- Holds one whip antenna under the body plate of a spraying drone.
- Datums: the plate's underside, and the upright plane against which the antenna's shoulder bears.
- Antenna: M6 stud, 9 mm long, pointing inboard, its axis 13.7 mm below the plate. It is held by a nut 10 mm across flats and 3 mm high. It weighs 22 g, and its whip hangs from a knuckle 54 mm outboard.
- Plate: 2.28 mm thick, with two 3.4 mm holes 12 mm apart, 16 mm inboard of the shoulder's plane. M3 x 6 screws come through from above; no loose nuts on them, as these get lost at the field's edge.
- The antenna must be set at a small angle about its stud, then tightened.
- Outdoors, wet, constant vibration from the rotors.
- Quantity: 600 a year.

A stud that points sideways under a flat plate calls for an angle. I cut it from 5052 sheet, which bends without cracking and stands the weather, and fold it once.

As loose nuts are ruled out, the foot itself is tapped M3. That sets the thickness: 3.42 mm gives nearly seven turns of thread, and the screws reach 3.7 mm below the plate, so they use all of it.

The upright has a 6.6 mm hole 13.7 mm below the plate, and the antenna turns in it until the nut is tight. The bend's inside radius is 3.5 mm, so the flat of the upright begins 6.9 mm from the plate. The nut's corners come up to 7.9 mm, so it seats flat with 1 mm to spare. The upright ends 8 mm below the hole's centre.

The foot is 22 mm long and the bracket 22 mm wide, which leaves 5 mm from each screw's centre to the side edge.

The part in FreeCAD (millimetres):

```python
"""Antenna bracket, drawn upside down: the plate's underside is z = 0 and z points down from it; the antenna's shoulder bears on x = 0 and x points outboard."""

import math
import FreeCAD as App
import Part
from FreeCAD import Vector

ARM_Z = 500
ANTENNA_Z = 460
PLATE_T = 2.28
CLAMP_H = 24
PLATE_TOP = ARM_Z - CLAMP_H
PLATE_UNDER = PLATE_TOP - PLATE_T
BRACKET_T, BRACKET_R = 3.42, 3.5
BRACKET_W, BRACKET_FOOT, BRACKET_SCREW, BRACKET_PITCH, BRACKET_OVER = 22, 22, 16, 12, 8


def bent_section(foot, height, t, r, y):
    """The section of bent sheet, its heel at the origin, in the plane at y."""
    outer = r + t
    k = math.sqrt(0.5)

    def at(x, z):
        return Vector(x, y, z)

    edges = [
        Part.LineSegment(at(-foot, 0), at(-outer, 0)),
        Part.Arc(at(-outer, 0), at(-outer + outer * k, outer - outer * k), at(0, outer)),
        Part.LineSegment(at(0, outer), at(0, height)),
        Part.LineSegment(at(0, height), at(-t, height)),
        Part.LineSegment(at(-t, height), at(-t, outer)),
        Part.Arc(at(-t, outer), at(-outer + r * k, outer - r * k), at(-outer, t)),
        Part.LineSegment(at(-outer, t), at(-foot, t)),
        Part.LineSegment(at(-foot, t), at(-foot, 0)),
    ]
    return Part.Face(Part.Wire([e.toShape() for e in edges]))


BRACKET_HOLES = [(-BRACKET_SCREW, s * BRACKET_PITCH / 2) for s in (1, -1)]
ANTENNA_BRACKET = (PLATE_UNDER - ANTENNA_Z, 6.6)


def bracket(up, hole):
    section = bent_section(BRACKET_FOOT, up + BRACKET_OVER, BRACKET_T, BRACKET_R, -BRACKET_W / 2)
    part = section.extrude(Vector(0, BRACKET_W, 0))
    for x, y in BRACKET_HOLES:
        part = part.cut(Part.makeCylinder(3 / 2, BRACKET_T + 2, Vector(x, y, -1)))
    return part.cut(Part.makeCylinder(hole / 2, BRACKET_T + 2, Vector(1, 0, up), Vector(-1, 0, 0)))


result = bracket(*ANTENNA_BRACKET)
Part.show(result)
```
